- Holds a bobbin (22 mm across, 10.9 high, 6 mm hole) still while a steel hook turns round it at 8,000 rpm, oiled, at 70 °C. Thread up to 0.35 mm passes all round it.
- Datum: hook axis; heights from the cup's back; angles anticlockwise from above.
- Race: 28.8 mm bore, height 6.8 to 8.4, overhung in to r 13.8. A fixed lip, 35° long, must be passed at assembly; then a gib, 1.5 mm thick, is screwed on at height 8.4 and keeps the rib in. Play 0.1 mm at most.
- Cup: r 13.2, floor at 2.2; above the race, r 14.5 up to 12.5.
- Latch at 63°: 3 mm wide, on a 0.8 mm pin at r 0.2, height 15.5; tip rests at 14. Pin load 80 N. Below it, on the axis, a 3 mm plunger and 2.8 mm spring.
- Tension leaf: against r 12.8; M1.2 screws at 302° and 335°, height 11.3.
- Throat plate stop: 3.2 mm wide, to r 15, at 162°. Opener: r 16, 237°.
- 20,000 a year.

The basket must run closely in a warm steel race, so it is steel too: 16MnCr5, hardened, ground on the rib and chromium plated. Rib, flange, lugs and hollow post make it a costly shape to machine; at 20,000 a year it is metal injection moulded, with 0.5° of draft.

The rib is 28.76 mm across and 1.54 mm high, leaving 0.04 mm of clearance on the diameter and 0.06 mm along the axis. Its break, about 41° wide, passes the 35° lip and lets the thread cross. A barb at one end catches the thread; the other end tapers so that it slips off.

The wall is 12.5 mm in radius and the bottom lies at 3 mm, so thread has 0.7 mm beside and 0.8 mm below. A 0.6 mm chamfer under the flange keeps 0.78 mm to the cup's upper wall.

The post is 5.85 mm for the 6 mm bobbin hole. It rises to 16.7 mm, which leaves 0.8 mm of steel over the pin's hole and keeps that hole above the 15 mm rim, where the mould's slides can core it.

CAD program (CadQuery, mm):

```python
"""Basket."""

from math import cos, radians, sin, tan
import cadquery as cq

BODY_R = 18.25
SEAT_Z = 8.4  # the gib lies on it
RACE_R = 14.4
LEDGE_Z = 6.8
BEAK_R = 14.5
TENSION_D = 1.2
BORE_R, WALL_R, RIM_Z, DRAFT = 11.3, 12.5, 15, 0.5  # 0.6 of play round the 22 mm bobbin
BOBBIN_H = 10.9
BOBBIN_SUNK = 0.3
BED_Z = RIM_Z - BOBBIN_SUNK - BOBBIN_H
BASKET_Z, BASKET_ROUND, BED_ROUND = 3, 2, 0.4
RIB_R, RIB_PLAY, RIB_EDGE = RACE_R - 0.02, 0.03, 0.15  # end play a side, and a chamfer that clears the race's corners
RIB_BREAK, TAIL_AT = (93, 135), 118  # the thread crosses the race at the break, and slips off the tapered tail
GULLET_AT, GULLET_R, BARB_R = 80, 0.4, 0.12  # the rib begins with a barb, which holds the thread against the wall
LEAD_L, LEAD_H, LEAD_IN = 4, 0.2, 0.15  # the barb is eased, to run into the race and under lip and gib
POST_R, POST_MOUTH_R, MOUTH_H = 5.85 / 2, 2.2, 0.15  # for the bobbin's 6 mm hole
POST_BORE_R, HEEL_ROOM_Z, CHEEK_W = 1.6, 13.6, 1.2  # so wide, the cheeks fill the mouth over the pin
POST_Z = 16.7
FLANGE_R, FLANGE_Z, FLANGE_ROUND, FLANGE_FROM, FLANGE_TO = 14.2, 12.7, 1.6, 298, 138
FLANGE_CHAMFER = 0.6  # underneath: the needle thread passes between the flange and the high wall
FACET_AT, FACET_Z, FACET_LEAN = 152, 13.6, 28  # the flange runs out into the wall
LUG_Z, LUG_ROUND, LUG_EDGE = 13.8, 0.7, 0.4  # for the opener lug and the stop finger
LUG_FROM, LUG_TIP, LUG_TO = 214, (17.2, 240), 284
FINGER_AT, FINGER_R, FINGER_W = 162, 15, 3.2  # for the notch in the throat plate
SCOOP_AT, SCOOP_R, SCOOP_Z, SCOOP_LEAN = 196, 7, 13.6, 25
BED_HOLE_D, BED_HOLE_R, BED_HOLE_AT = 3.5, 7, (140, 320)
WALL_HOLES = ((1.8, 183, 11.6), (2.5, 233, 11.7), (3.5, 320, 10.6))  # diameter, angle, height; the leaf's tab dips into the second
PAD_R, PAD_Z, PAD_FROM, PAD_TO = 12.8, 9.8, 240, 345  # carries the leaf and its screws
SLIT_AT, SLIT_Z, SLIT_LEAN, SLIT_W = 287, 10.9, 22, 0.5
LATCH_AT = 63
LATCH_W = 3
NOTCH_Z = 14
SLOT_PLAY, NOTCH_PLAY = 0.15, 0.25  # a side
PIN_D, PIN_L, PIN_HEAD = 0.8, 5.4, 0.95  # a head at one end, and staked at the other, both just sunk
EYE_R = 1.5 * PIN_D
PIN_OFF, PIN_Z = 0.2, POST_Z - EYE_R
LEAF_Z = 11.3
LEAF_SCREW_AT, REGULATOR_AT = 335, 302


def polar(r, angle, z=0):
    return (r * cos(radians(angle)), r * sin(radians(angle)), z)


def facing(r, angle, z):
    """A plane on a round wall: z points outward, x anticlockwise, y along the hook's axis."""
    return cq.Plane(polar(r, angle, z), polar(1, angle + 90), polar(1, angle))


def radial(angle, origin=(0, 0, 0)):
    """A plane through the hook's axis: x is the radius, y the height."""
    return cq.Plane(origin, polar(1, angle), polar(1, angle - 90))


def across_latch(z):
    """A level plane on the hook's axis: x points to the latch, y along its pin."""
    return cq.Plane((0, 0, z), polar(1, LATCH_AT), (0, 0, 1))


BARB = polar(RIB_R - LEAD_IN, RIB_BREAK[0])


def rib_leads():
    """What is taken off the barb, above and below; the ramps run level across the draw of the mould's slide."""
    start, end, low, high = 2 * LEAD_L, -LEAD_L / 2, LEDGE_Z + RIB_PLAY, SEAT_Z - RIB_PLAY
    leads = cq.Workplane(radial(LATCH_AT - 90, BARB))
    for z, out in ((high, LEAD_H), (low, -LEAD_H)):
        leads = leads.polyline([(start, z + out), (end, z + out), (end, z - 1.5 * out)]).close()
    return leads.extrude(LEAD_L, both=True)


def moulded_basket(stock=0):
    """The basket before it is drilled and slit; stock is left on the rib and the bottom for grinding."""
    lean = tan(radians(DRAFT))
    bore_lean, post_lean = lean * (RIM_Z - BED_Z), lean * (POST_Z - BED_Z)
    bottom = BASKET_Z - stock
    rib_low, rib_high, rib_r = LEDGE_Z + RIB_PLAY - stock, SEAT_Z - RIB_PLAY + stock, RIB_R + stock

    # runs in the race
    gap = (
        cq.Workplane("XY")
        .polyline([
            polar(BEAK_R + 0.3, GULLET_AT - 5), polar(BODY_R, RIB_BREAK[0]), polar(BODY_R, RIB_BREAK[1]),
            polar(BEAK_R, RIB_BREAK[1] + 1), polar(WALL_R, TAIL_AT), (0, 0),
            polar(WALL_R, RIB_BREAK[0]), polar(WALL_R, GULLET_AT), BARB,
        ])
        .close()
        .extrude(RIM_Z)
        .edges(cq.selectors.NearestToPointSelector(polar(WALL_R, GULLET_AT, RIM_Z / 2)))
        .fillet(GULLET_R)
        .edges(cq.selectors.NearestToPointSelector((BARB[0], BARB[1], RIM_Z / 2)))
        .fillet(BARB_R)
    )
    rib = (
        cq.Workplane(radial(TAIL_AT))
        .polyline([
            (WALL_R - 0.5, rib_low), (rib_r - RIB_EDGE, rib_low), (rib_r, rib_low + RIB_EDGE),
            (rib_r, rib_high - RIB_EDGE), (rib_r - RIB_EDGE, rib_high), (WALL_R - 0.5, rib_high),
        ])
        .close()
        .revolve(360, (0, 0), (0, 1))
        .cut(gap)
        .cut(rib_leads())
    )

    # the pointed lug for the opener, and the stop finger
    lug = (
        cq.Workplane("XY", origin=(0, 0, LUG_Z))
        .polyline([polar(BORE_R + 0.5, LUG_FROM), polar(*LUG_TIP), polar(WALL_R - 0.1, LUG_TO), (0, 0)])
        .close()
        .extrude(RIM_Z - LUG_Z)
        .edges(cq.selectors.NearestToPointSelector(polar(*LUG_TIP, (LUG_Z + RIM_Z) / 2)))
        .fillet(LUG_ROUND)
        .faces(">Z").edges().fillet(LUG_EDGE)
    )
    finger = (
        cq.Workplane(cq.Plane(polar(FINGER_R - FINGER_W, FINGER_AT, LUG_Z), polar(1, FINGER_AT), (0, 0, 1)))
        .rect(2 * FINGER_W, FINGER_W)
        .extrude(RIM_Z - LUG_Z)
        .edges("|Z").fillet(LUG_ROUND)
        .faces(">Z").edges().fillet(LUG_EDGE)
    )
    lugs = lug.union(finger).cut(cq.Workplane("XY").circle(BORE_R + 0.2).extrude(RIM_Z))

    section = (
        cq.Sketch()
        .polygon([
            (0, bottom), (WALL_R, bottom), (WALL_R, RIM_Z), (BORE_R + bore_lean, RIM_Z),
            (BORE_R, BED_Z), (POST_R, BED_Z), (POST_R - post_lean, POST_Z), (POST_BORE_R, POST_Z), (POST_BORE_R, HEEL_ROOM_Z),
            (POST_BORE_R - lean * (HEEL_ROOM_Z - BED_Z), BED_Z), (0, BED_Z), (0, bottom),
        ])
        .vertices(cq.selectors.NearestToPointSelector((WALL_R, bottom, 0)))
        .fillet(BASKET_ROUND)
        .reset()
        .vertices(cq.selectors.NearestToPointSelector((BORE_R, BED_Z, 0)))
        .fillet(BED_ROUND)
        .reset()
    )
    basket = cq.Workplane("XZ").placeSketch(section).revolve(360, (0, 0), (0, 1)).union(rib)

    pad = (
        cq.Workplane(radial(PAD_FROM))
        .polyline([(WALL_R - 0.5, PAD_Z), (PAD_R, PAD_Z), (PAD_R, FLANGE_Z), (WALL_R - 0.5, FLANGE_Z)])
        .close()
        .revolve(PAD_TO - PAD_FROM, (0, 0), (0, 1))
    )
    # rounded flange, over which the needle thread slides
    flange = (
        cq.Workplane(radial(FLANGE_FROM))
        .moveTo(BORE_R + 0.3, FLANGE_Z)
        .lineTo(FLANGE_R - FLANGE_CHAMFER, FLANGE_Z)
        .lineTo(FLANGE_R, FLANGE_Z + FLANGE_CHAMFER)
        .lineTo(FLANGE_R, RIM_Z - FLANGE_ROUND)
        .tangentArcPoint((-FLANGE_ROUND, FLANGE_ROUND))
        .lineTo(BORE_R + 0.3, RIM_Z)
        .close()
        .revolve(360 + FLANGE_TO - FLANGE_FROM, (0, 0), (0, 1))
    )
    facet = (
        cq.Workplane(facing(WALL_R, FACET_AT, FACET_Z))
        .transformed(rotate=(-FACET_LEAN, 0, 0))
        .box(2 * WALL_R, 6, 4, centered=(True, True, False))
    )
    basket = basket.union(pad).union(flange).cut(facet).union(lugs)

    # scoop for the fingertip, and for the bobbin thread on its way to the needle
    scoop = (
        cq.Workplane(facing(BORE_R, SCOOP_AT, SCOOP_Z))
        .transformed(rotate=(SCOOP_LEAN, 0, 0))
        .moveTo(0, SCOOP_R)
        .circle(SCOOP_R)
        .extrude(9 / 2, both=True)
    )
    basket = basket.cut(scoop)

    # the post's mouth, and room for the latch's heel between two cheeks that carry the pin
    cheeks = cq.Workplane(across_latch(POST_Z)).moveTo(PIN_OFF, 0).rect(CHEEK_W, 2 * POST_R).extrude(-MOUTH_H)
    mouth = cq.Workplane(across_latch(POST_Z)).circle(POST_MOUTH_R).extrude(-MOUTH_H).cut(cheeks)
    heel_room = (
        cq.Workplane(across_latch(HEEL_ROOM_Z))
        .circle(POST_MOUTH_R)
        .extrude(POST_Z - HEEL_ROOM_Z)
        .intersect(
            cq.Workplane(across_latch(HEEL_ROOM_Z))
            .rect(2 * POST_R, LATCH_W + 2 * SLOT_PLAY)
            .extrude(POST_Z - HEEL_ROOM_Z)
        )
    )
    sink = (PIN_HEAD - PIN_D) / 2
    pin_hole = (
        cq.Workplane(across_latch(PIN_Z))
        .center(PIN_OFF, 0)
        .polyline([
            (0, -PIN_L), (PIN_HEAD / 2, -PIN_L), (PIN_HEAD / 2, -PIN_L / 2), (PIN_D / 2, -PIN_L / 2 + sink),
            (PIN_D / 2, PIN_L / 2 - sink), (PIN_HEAD / 2, PIN_L / 2), (PIN_HEAD / 2, PIN_L), (0, PIN_L),
        ])
        .close()
        .revolve(360, (0, 0), (0, 1))
    )
    basket = basket.cut(mouth).cut(heel_room).cut(pin_hole)

    # slot in the post, and notch in the rim, for the latch
    for r, play in ((0, SLOT_PLAY), (BORE_R - 1, NOTCH_PLAY)):
        basket = basket.cut(
            cq.Workplane(facing(r, LATCH_AT, NOTCH_Z)).box(LATCH_W + 2 * play, 4, 5, centered=(True, False, False))
        )
    bed_holes = (
        cq.Workplane("XY")
        .pushPoints([polar(BED_HOLE_R, a) for a in BED_HOLE_AT])
        .circle(BED_HOLE_D / 2)
        .extrude(BED_Z)
    )
    return basket.cut(bed_holes)


basket = moulded_basket()
tapped = [(TENSION_D, a, LEAF_Z) for a in (LEAF_SCREW_AT, REGULATOR_AT)]
for d, angle, z in (*WALL_HOLES, *tapped):
    basket = basket.cut(cq.Workplane(facing(PAD_R, angle, z)).circle(d / 2).extrude(-2))
slit = (
    cq.Workplane(facing(WALL_R, SLIT_AT, SLIT_Z))
    .transformed(rotate=(0, 0, -SLIT_LEAN))
    .box(SLIT_W, 6, 6, centered=(True, False, True))
)

result = basket.cut(slit)
```
